A tractor's hitch takes drawbars at three heights, 55 mm apart, with one drop pin through a stack of flat jaws. Design the jaw that is used for the lower three levels of the stack.

Take the pin's centre as datum. The pin is 25 in diameter and must drop through by its own weight. The hitch's back plate has its face 55 mm ahead and is 216 wide. Drawbar eyes are 35 mm thick, go in between neighbouring jaws, and need some play to tilt on ramps.

The train pulls with up to 4.5 kN, to the rear or to either side. Allow 1.5 kN downward at the pin for someone stepping on a drawbar. It lives outdoors under canopies too. 900 a year.

At a pitch of 55 mm, a 12 mm jaw leaves a 43 mm gap. An eye of 35 mm has 8 mm of play to tilt in.

Strength isn't tight. The downward load bends the jaw at its root by 1,500 × 55 = 82.5 N m. Over a width of 116 mm that is 30 N/mm². A full 4.5 kN pull on one jaw bears on the hole with 4,500 / (25 × 12) = 15 N/mm².

The plan tapers from 116 mm at the back plate to 64 mm at the end, with 28 mm corner radii, so a drawbar can swing far to each side. Behind the hole 22 mm of steel remains.

The hole is 26 mm. One millimetre of play lets the pin fall through the whole stack after welding. The jaw is laser cut from S355, welded to the back plate and powder coated with it.

CAD program (FreeCAD, mm):

```python
"""Hitch jaw."""

import FreeCAD as App
import Part
from FreeCAD import Vector

TAIL_X = 330
JAW_T, JAW_END, HITCH_T, PIN_X, HITCH_PIN_D = 12, 440, 20, 405, 25

root, end = TAIL_X + HITCH_T - PIN_X, JAW_END - PIN_X
outline = Part.makePolygon([
    Vector(root, -58, 0),
    Vector(end, -32, 0),
    Vector(end, 32, 0),
    Vector(root, 58, 0),
    Vector(root, -58, 0),
])
jaw = Part.Face(outline).extrude(Vector(0, 0, JAW_T))

# Round the two upright edges at the free end
corners = [
    e for e in jaw.Edges
    if abs(e.CenterOfMass.x - end) < 0.01 and abs(e.CenterOfMass.z - JAW_T / 2) < 0.01
]
jaw = jaw.makeFillet(28, corners)

jaw = jaw.cut(Part.makeCylinder(HITCH_PIN_D / 2 + 0.5, JAW_T + 2, Vector(0, 0, -1)))

result = jaw
Part.show(result)
```
